- Joins a round post to the horizontal barrel that carries a small robot arm.
- Datum: centre of the post's top face, z up, y along the barrel toward the arm.
- Post: Ø45, cut flat at y = 14.5. Two Ø2.5 dowels stand 4 mm out of it at x = ±15.
- Barrel: Ø40, axis at z = 22. Its larger collar, Ø46, begins at y = 14.5 and must bear against this part.
- Three M4 screws rise through the post at y = −13, −2.5 and 8 into threads in the barrel.
- The arm's drive twists the barrel with up to 14 N·m. Launch shakes it at 20 g.
- Vacuum and dust.
- Three a year.

The screws already run from post to barrel, so this piece only has to be squeezed between them. It is a block with a cradle, and it needs no threads.

I turn it from 7075-T6 bar, Ø45 at the foot to match the post and tapering to Ø42 at the top. Then I mill the cradle and the flat. The flat at y = 14.5 gives the barrel's collar a face to stop against, which sets the arm's position along y.

At 17 mm high, the saddle ends 5 mm below the barrel's axis. The cradle wraps up to 151° of the barrel, yet its mouth stays open enough for the barrel to drop straight in. Under the barrel 2 mm of metal remains.

The drive's 14 N·m is 700 N at the barrel's surface, shared by three clamped M4 screws. The dowel holes are 5 mm deep, so the 4 mm pins never bottom.

The model, in CadQuery:

```python
"""Base saddle."""

import math

import cadquery as cq

ARM_Y = 42  # plane in which the arm lies
J1_Z = 60
J1_TO_J2 = 90  # along the barrel's axis, from the barrel's front face to the arm's plane
J1_Y = ARM_Y - J1_TO_J2
CLEAR = {2: 2.4, 2.5: 2.9, 3: 3.4, 4: 4.5}
DOWEL_SLIP = 2.53
DOWEL_DEPTH = 5
FOOT_Y = -77.5
POST_R, POST_TOP, SADDLE_H, SADDLE_TOP_R, SEAM = 22.5, 38, 17, 21, 0.5
BARREL_R = 20
BARREL_COLLAR_L = 15
POST_BACK = J1_Y - BARREL_COLLAR_L - FOOT_Y  # flat where the barrel's collar bears
POST_SCREWS = [(0, y) for y in (-13, -2.5, 8)]
POST_DOWELS = [(-15, 0), (15, 0)]

# half section (r, z), with the seam chamfer measured along the sloping side
slant = math.hypot(POST_R - SADDLE_TOP_R, SADDLE_H)
section = [
    (0, 0),
    (POST_R - SEAM, 0),
    (POST_R - SEAM * (POST_R - SADDLE_TOP_R) / slant, SEAM * SADDLE_H / slant),
    (SADDLE_TOP_R, SADDLE_H),
    (0, SADDLE_H),
]

back = (
    cq.Workplane("XY")
    .box(2 * POST_R, POST_R, SADDLE_H, centered=(True, False, False))
    .translate((0, POST_BACK, 0))
)
barrel = cq.Workplane("XZ").center(0, J1_Z - POST_TOP).circle(BARREL_R).extrude(POST_R, both=True)
screws = cq.Workplane("XY").pushPoints(POST_SCREWS).circle(CLEAR[4] / 2).extrude(SADDLE_H)
dowels = cq.Workplane("XY").pushPoints(POST_DOWELS).circle(DOWEL_SLIP / 2).extrude(DOWEL_DEPTH)

saddle = (
    cq.Workplane("XZ")
    .polyline(section)
    .close()
    .revolve(360, (0, 0, 0), (0, 1, 0))
    .cut(back)
    .cut(barrel)
    .cut(screws)
    .cut(dowels)
)

result = saddle
```
